One plate carries a vehicle's electrics above its rear wheels. Positions (x forward, y left) are from the middle of the rear axle; 120 a year.

- Room: x −200 to 205, y ±205.
- Four M6 posts: x ±80, y ±194.
- M8 wheel-fork screws below, at x ±50, y ±193.5, need a key from above.
- M4 screws, as spacing in x by y: drives 138 × 66 at (−112, −145) and (−112, −58); computer 138 × 70 at (−112, 31); safety controller 108 × 56 at (72, 100); switchgear 82 × 0 at x 60, y −160, −116, −50, −6; converter 0 × 88 at (160, 10); minus bar 0 × 112 at (160, −125).
- Circuit board at (−102, 133): six M3, x 0 and ±80, y ±45.
- Cable grommets for 25 mm holes in 4 mm sheet: (−12, −50), (126, −84), (−8, 50), (165, 100).
- Units weigh about 3 kg; the drives give off heat.

The load is light, so heat and threads decide. Aluminium 5052-H32 spreads the drives' heat, and at 4 mm it suits the grommets and holds more than five turns of an M4 thread. All 28 M4 and six M3 threads are tapped straight into the plate. The units then screw on from above, with no nuts to hold underneath, and the plate can be fitted out on the bench.

It is a flat laser-cut sheet of 392 by 404 mm with 8 mm corners, a little smaller than its room so that it drops in. No fold is needed for so light a load. The holes for its four posts are 7.5 mm for M6 screws, to take up error in the welded frame.

Four 16 mm wide notches, open to the sides, lie over the wheel forks' screws. A key passes through them, so a rear wheel can come off with the electrics in place.

CAD program (FreeCAD, mm):

```python
"""Control plate.

x runs forward from the vehicle's tail, so the middle of the rear axle, the brief's datum, is at x = 380, y = 0. The plate's underside is at z = 0.
"""

import FreeCAD as App
import Part
from FreeCAD import Vector

UP = Vector(0, 0, 1)
SIDES = (1, -1)  # left, right


def corners(length, width, x=0, y=0):
    return [(x + i * length / 2, y + j * width / 2) for i in SIDES for j in SIDES]


def from_axis(spots, centre):
    return [(centre[0] + x, centre[1] + y) for x, y in spots]


def place(x, y, angle=0):
    return App.Placement(Vector(x, y, 0), App.Rotation(UP, angle))


STEER_X = 1310
WHEELBASE = 930
AXLE_X = STEER_X - WHEELBASE
FORK_Y = 206.5
FORK_SCREWS = corners(100, 26, 0, FORK_Y)
CONTROL_POSTS = corners(160, 388, AXLE_X)
FORK_NUTS = [(x, y - FORK_Y) for x, y in FORK_SCREWS if y > FORK_Y]
CONTROL_BOX, CONTROL_T = (186, 578, -202, 202), 4
FOOT_L = 12
SERVO = (126, 80)
COMPUTER = (126, 84)
SAFETY = (96, 70)
CONVERTER = (76, 50)
TRACTION_DRIVE, STEERING_DRIVE, COMPUTER_AT, SAFETY_AT = [place(x, y) for x, y in ((268, -145), (268, -58), (268, 31), (452, 100))]
CONVERTER_AT = place(540, 10, 90)
UNITS = [(SERVO, TRACTION_DRIVE), (SERVO, STEERING_DRIVE), (COMPUTER, COMPUTER_AT), (SAFETY, SAFETY_AT), (CONVERTER, CONVERTER_AT)]
GEAR_ROW_X = 440
SWITCHGEAR_L = 70
ROW = {"safety contactor": -160, "logic fuse": -116, "charge contactor": -50, "charge fuse": -6}
EARTH_AT = place(540, -125, 90)
EARTH_L = 100
BOARD_AT = (278, 133)
BOARD_SCREWS = [(x, s * 45) for x in (-80, 0, 80) for s in SIDES]
GROMMETS = {"charge plus": (368, -50), "charge minus": (506, -84), "reader": (372, 50), "wheels": (545, 100)}
GROMMET_HOLE = 25
KEY_NOTCH = 16  # in the control plate, over the inner screws of the wheel forks


def feet(length, width):
    """The screw holes of a unit: four, or two if it is narrow."""
    return corners(length + FOOT_L, width - 14) if width > 60 else [(s * (length + FOOT_L) / 2, 0) for s in SIDES]


def points(placement, spots):
    """Spots of a placed unit, in the product's frame."""
    placed = [placement.multVec(Vector(x, y, 0)) for x, y in spots]
    return [(p.x, p.y) for p in placed]


def pierce(d, spots):
    """Cutters for round holes through the plate."""
    return [Part.makeCylinder(d / 2, CONTROL_T + 2, Vector(x, y, -1)) for x, y in spots]


def notch(x, y, length, width):
    """Cutter for a slot along y, its length taken between the end centres."""
    r, h, z = width / 2, length / 2, -1
    a, b = Vector(x - r, y - h, z), Vector(x + r, y - h, z)
    c, d = Vector(x + r, y + h, z), Vector(x - r, y + h, z)
    wire = Part.Wire([
        Part.Arc(a, Vector(x, y - h - r, z), b).toShape(),
        Part.LineSegment(b, c).toShape(),
        Part.Arc(c, Vector(x, y + h + r, z), d).toShape(),
        Part.LineSegment(d, a).toShape(),
    ])
    return Part.Face(wire).extrude(Vector(0, 0, CONTROL_T + 2))


UNIT_SCREWS = [p for size, placement in UNITS for p in points(placement, feet(*size))]
UNIT_SCREWS += [(GEAR_ROW_X + x, y) for y in ROW.values() for x, _ in feet(SWITCHGEAR_L, 0)] + points(EARTH_AT, feet(EARTH_L, 0))

x0, x1, y0, y1 = CONTROL_BOX
plate = Part.makeBox(x1 - x0, y1 - y0, CONTROL_T, Vector(x0, y0, 0))
plate = plate.makeFillet(8, [e for e in plate.Edges if e.BoundBox.ZLength > CONTROL_T / 2])

cutters = pierce(7.5, CONTROL_POSTS)
cutters += pierce(GROMMET_HOLE, GROMMETS.values())
cutters += [notch(AXLE_X + x, s * FORK_Y, 2 * FORK_NUTS[0][1], KEY_NOTCH) for x, _ in FORK_NUTS for s in SIDES]
# Threads are drawn at their major diameter.
cutters += pierce(4, UNIT_SCREWS)
cutters += pierce(3, from_axis(BOARD_SCREWS, BOARD_AT))

result = plate.cut(cutters)
Part.show(result)
```
